We need a seal between a steel control console and the rear wall of a site machine. The console holds a 400 V inlet, and the machine is hosed down and left in the sun.

Both faces are flat, painted steel. The console's face is 224 mm wide and starts at height 295. The wall behind it ends at height 520. Cables pass through an opening in the console's rim, 164 mm wide, from height 320 to 500, with 12 mm corners. Four M10 bolts clamp the joint at 94 mm either side of centre, heights 335 and 485. The faces are to end up 1.6 mm apart. Hydraulic hoses pass through the wall 150 mm either side of centre, at height 340. The joint is opened only for repairs. Yearly need: 40.

Sun, ozone and water decide the material: EPDM stands all three. Its weak spot is oil, which swells it, and the hydraulic hoses pass 38 mm from its side edges. They have no joints at the wall and only the gasket's thin edge is exposed, so EPDM stays. After a leak the edge is wiped clean, and a swollen gasket is changed.

The sheet is 2 mm thick. Closed to 1.6 mm it is squeezed by a fifth, enough to follow painted plate.

The outline covers the console's full 224 mm width and stops at height 520, where the wall ends. The inside follows the cable opening. This leaves a band 30 mm wide at the sides, 25 mm below and 20 mm above. The bolt holes are 11 mm, so the gasket slips over M10 bolts, and 6.5 mm of rubber remains between hole and opening.

Forty a year does not pay for a cutting die, so it is laser-cut from flat sheet.

The part in build123d (millimetres):

```python
"""Console gasket, drawn lying flat: x runs across from the console's centre, y is the height and z the thickness."""

import math
from build123d import *

DECK_Z = 520
SPINE_Y = 112
CONSOLE = [(0, 545), (82, 545), (132, 495), (132, 295), (0, 295)]  # back from the rear wall, and up
CONSOLE_BOLTS = [(y, z) for y in (-94, 94) for z in (335, 485)]
FRAME_OPENING = (-82, 82, 320, 500, 12)
GASKET_T = 2
CLEAR = {3: 3.4, 4: 4.5, 5: 5.5, 6: 6.6, 8: 9, 10: 11, 12: 13.5, 16: 17.5}


def joined(parts):
    """A closed wire through single points and three-point arcs, with straight lines between them."""
    edges = []
    for part, after in zip(parts, parts[1:] + parts[:1]):
        if len(part) == 3:
            edges.append(Edge.make_three_point_arc(*part))
        if (part[-1] - after[0]).length > 1e-6:
            edges.append(Edge.make_line(part[-1], after[0]))
    return Wire(edges)


def corners(*points):
    """An outline through (x, y) or (x, y, radius) corners."""
    parts = []
    for before, (x, y, *r), after in zip(points[-1:] + points[:-1], points, points[1:] + points[:1]):
        p = Vector(x, y)
        u, v = (Vector(*before[:2]) - p).normalized(), (Vector(*after[:2]) - p).normalized()
        half = math.radians(u.get_angle(v)) / 2
        parts.append([p + u * (r[0] / math.tan(half)), p + (u + v).normalized() * (r[0] / math.sin(half) - r[0]), p + v * (r[0] / math.tan(half))] if r and r[0] else [p])
    return joined(parts)


def rect(x0, x1, y0, y1, r=0):
    return corners((x0, y0, r), (x1, y0, r), (x1, y1, r), (x0, y1, r))


def ring(x, y, d):
    return Wire([Edge.make_circle(d / 2, Plane((x, y, 0)))])


def holes(spots, d):
    return [ring(x, y, d) for x, y in spots]


def blank(outline, *openings):
    face = Face(outline, list(openings))
    return face if face.normal_at().Z > 0 else -face


with BuildPart() as p:
    extrude(blank(rect(-SPINE_Y, SPINE_Y, CONSOLE[4][1], DECK_Z, 4), rect(*FRAME_OPENING), *holes(CONSOLE_BOLTS, CLEAR[10])), GASKET_T)

result = p.part
```
